In an underwater arm's joint, the hub joins the reducer's flexible cup to the next link. Peak torque is 37 N m, at 30°/s. Measured from the link's face, positive into the joint:

- Link: locating bore 32, 2.5 deep (to −2.5); six M4 low head screws of class 10.9 on a 19 circle, two 3 mm dowels on the same circle; O-ring 26 × 1.5 at the bottom of the bore.
- Lip seal for a 32 mm shaft from 1 to 4, sea water at 3 MPa on its outer side.
- Crossed roller bearing, bore 25, from 5.5 to 13.5; its inner ring is clamped by a ring nut M25 × 0.5, 2.3 thick.
- The cup's base lies at 16 and must not touch the nut; bore 11, eight M3 screws on a 19 circle.
- A guide tube of 8 mm starts at 10; wiring in a 6 mm sleeve runs through the middle.

90 hubs are needed a year.

Sea water reaches the seal's running face, and the same piece carries thread, bearing seat and torque. That calls for 316, turned in two set-ups and passivated; a coated aluminium hub would wear through under the lip.

The outside steps from 32, for link and seal, down to 25 for the bearing, whose inner ring is drawn against the shoulder at 5.5. An undercut before the nut's thread starts just inside the bearing's far face, so the nut can always close on the ring. The cup seats on the hub at 16, centred by a short spigot, which leaves 0.2 between nut and cup.

Six M4 screws clamp the link. At about 4.8 kN each and a friction of 0.15 they hold 6 × 4,800 × 0.15 × 0.0095 = 41 N m, above the 37 N m peak, and the dowels back them up.

The M4 and M3 holes come from opposite ends on one circle. Their depths leave 2.2 mm of steel between the full bores and about 1 mm between the drills' points, so they don't run into each other. The 6 mm bore widens to 8 at 10 to seat the guide tube.

The model, in CadQuery:

```python
"""Output hub."""

import cadquery as cq

HUB_D = 32
HUB_PILOT = 2.5
HUB_PCD = 19
HUB_SCREWS = 6
CUP_SCREWS = 8
ROLLER = (25, 41, 8)
ROLLER_Z = 5.5
CLAMP_RING = 2.3
CLAMP_PITCH = 0.5
CLAMP_ROOM = 0.2
GUIDE_D, GUIDE_Z = 8, (10, 64)
RING_STEP = 1.15  # depth for an O-ring of 1.5 between two faces
PIN_PRESS = 0.02
SLIP = 0.05
PITCH = {2: 0.4, 3: 0.5, 4: 0.7, 5: 0.8, 6: 1, 8: 1.25, 10: 1}
EDGE, FINE_EDGE = 0.4, 0.3


def tapped(places, m, depth):
    """A blind thread, with its core hole two pitches deeper."""
    return places.cboreHole(round(m - PITCH[m], 2), m, depth, depth + 2 * PITCH[m])


def reamed(places, d, depth):
    return places.cboreHole(round(d - 0.2, 1), d, depth, depth + 0.6)


ROLLER_END = ROLLER_Z + ROLLER[2]
CUP_Z = ROLLER_END + CLAMP_RING + CLAMP_ROOM

# the seat ends in the clamp ring's thread
seat = (ROLLER[0] - 0.01) / 2
root = (ROLLER[0] - 1.6 * CLAMP_PITCH) / 2
relief = ROLLER_END - 2 * CLAMP_PITCH
bore, pilot, rim = 6 / 2, 26 / 2, (HUB_D - SLIP) / 2
spigot, guide = 10.98 / 2, (GUIDE_D + SLIP) / 2
step_z, top = RING_STEP - HUB_PILOT, CUP_Z + 3

# half section of the turned piece, (radius, z)
profile = [
    (bore + EDGE, -HUB_PILOT),
    (pilot - FINE_EDGE, -HUB_PILOT),
    (pilot, -HUB_PILOT + FINE_EDGE),
    (pilot, step_z),
    (rim - EDGE, step_z),
    (rim, step_z + EDGE),
    (rim, ROLLER_Z - EDGE),
    (rim - EDGE, ROLLER_Z),
    (seat, ROLLER_Z),
    (seat, relief),
    (root, relief),
    (root, ROLLER_END),
    (seat, ROLLER_END),
    (seat, CUP_Z - EDGE),
    (seat - EDGE, CUP_Z),
    (spigot, CUP_Z),
    (spigot, top - FINE_EDGE),
    (spigot - FINE_EDGE, top),
    (guide + FINE_EDGE, top),
    (guide, top - FINE_EDGE),
    (guide, GUIDE_Z[0]),
    (bore, GUIDE_Z[0]),
    (bore, -HUB_PILOT + EDGE),
]
hub = cq.Workplane("XZ").polyline(profile).close().revolve(360, (0, 0, 0), (0, 1, 0))

below = cq.Workplane(cq.Plane(origin=(0, 0, -HUB_PILOT), xDir=(1, 0, 0), normal=(0, 0, -1)))
above = cq.Workplane("XY", origin=(0, 0, CUP_Z))

hub = tapped(hub.copyWorkplane(below).polarArray(HUB_PCD / 2, 0, 360, HUB_SCREWS), 4, 7.1)
hub = reamed(hub.copyWorkplane(below).polarArray(HUB_PCD / 2, -30, 360, 2), 3 - PIN_PRESS, 6.1)
hub = tapped(hub.copyWorkplane(above).polarArray(HUB_PCD / 2, 22.5, 360, CUP_SCREWS), 3, 6.8)

result = hub
```
